This is the rod end of a ball joint that pushes and pulls an animatronic neck's platform. Datum: the ball's centre; the rod's axis runs down through it.

- Stud: ball 9 mm, neck 3.8 mm, stainless. From 8 mm out it is a hexagon 11 mm across corners. It leaves sideways, about square to the rod.
- Swing: up to 34° toward the rod and 16° away from it, and about 60° in all around the rod's axis.
- Rod: an M5 thread enters 6 mm; a lock nut 8 mm across flats bears on the part's end face, 18 mm below the ball.
- The part can be set about the rod within 5°.
- Force: 50 N along the rod, both ways. The ball must not fall out.
- Greased, dry indoor use, in view. 200 a year.

The swing rules out a spring ring around the ball, which would narrow the mouth. Instead the ball enters a 9.06 mm seat from the side, and a 2 mm dowel across the mouth, above the ball, keeps it in. The rod's force runs along the shank and lands on the seat's wall, so the dowel only has to retain.

The mouth is an oblong 120° countersink set 2.3 mm toward the shank, where the stud swings furthest. Below the 14.8 mm head the neck narrows to 6.4 mm and then slopes out to a 10 mm shank, so the stud's hexagon can pass. Even there, around the thread's pilot hole, 50 N over 18 mm² is under 3 MPa.

Brass C360 runs well against a greased stainless ball and cuts easily. It is turned from bar, the seat and mouth are milled, the dowel's hole is reamed in a jig, and nickel plating keeps it from tarnishing. The M5 thread is 8 mm deep.

CAD program (CadQuery, mm):

```python
"""Ball socket. Origin in the ball, shank downward, mouth toward +x."""

from math import sqrt
import cadquery as cq

EDGE = 0.3  # broken edges and small lead-ins
PITCH = {2.5: 0.45, 3: 0.5, 4: 0.7, 5: 0.8, 6: 1.0, 8: 1.25}  # metric coarse threads
CUP_D, CUP_NECK_D, CUP_SHANK_D, CUP_L = 14.8, 6.4, 10, 18
CUP_NECK_TO, CUP_SHANK_FROM = 8.8, 10.8  # a sloping shoulder lets the hexagon pass
STUD_BALL_D = 9
NECK_R = 1.6
BALL_PLAY = 0.06
MOUTH_ANGLE, MOUTH_OFF, MOUTH_FLOOR, MOUTH_FLOOR_X = 120, 2.3, (4.3, 1.7), 0.5  # an oblong countersink that lies toward the shank, wider than a stock joint's mouth
KEEPER_D = 2
KEEPER_AT = (2.4, 5)
KEEPER_PRESS = 0.02
CUP_M, CUP_TAP, CUP_DRILL = 5, 8, 9.6


def ball_blank():
    """The ball on its neck and shank; the neck blends at both ends."""
    r, neck, shank = CUP_D / 2, CUP_NECK_D / 2, CUP_SHANK_D / 2
    return (
        cq.Workplane("XZ")
        .moveTo(0, -CUP_L)
        .lineTo(shank - EDGE, -CUP_L)
        .lineTo(shank, EDGE - CUP_L)
        .lineTo(shank, -CUP_SHANK_FROM)
        .lineTo(neck, -CUP_NECK_TO)
        .lineTo(neck, -sqrt(r * r - neck * neck))
        .threePointArc((r, 0), (0, r))
        .close()
        .revolve(360, (0, 0), (0, 1))
        .edges("%CIRCLE")
        .edges(cq.selectors.RadiusNthSelector(0))
        .fillet(NECK_R)
        .rotate((0, 0, 0), (0, 0, 1), 180)
    )


def ball_seat():
    r = (STUD_BALL_D + BALL_PLAY) / 2
    return (
        cq.Workplane("XY")
        .moveTo(-r, 0)
        .threePointArc((-r * sqrt(0.5), r * sqrt(0.5)), (0, r))
        .lineTo(CUP_D, r)
        .lineTo(CUP_D, 0)
        .close()
        .revolve(360, (0, 0), (1, 0))
    )


mouth = (
    cq.Workplane("YZ", origin=(MOUTH_FLOOR_X, 0, -MOUTH_OFF))
    .slot2D(*MOUTH_FLOOR)
    .extrude(CUP_D / 2, taper=-MOUTH_ANGLE / 2)
)
keeper = (
    cq.Workplane("XZ")
    .moveTo(*KEEPER_AT)
    .circle((KEEPER_D - KEEPER_PRESS) / 2)
    .extrude(CUP_D / 2, both=True)
)
shank_end = cq.Workplane("XY", origin=(0, 0, -CUP_L))
tap = shank_end.circle(CUP_M / 2).extrude(CUP_TAP)
drill = shank_end.circle((CUP_M - PITCH[CUP_M]) / 2).extrude(CUP_DRILL)

result = (
    ball_blank()
    .cut(ball_seat())  # the ball's seat
    .cut(mouth)
    .cut(keeper)
    .cut(tap)
    .cut(drill)
)
```
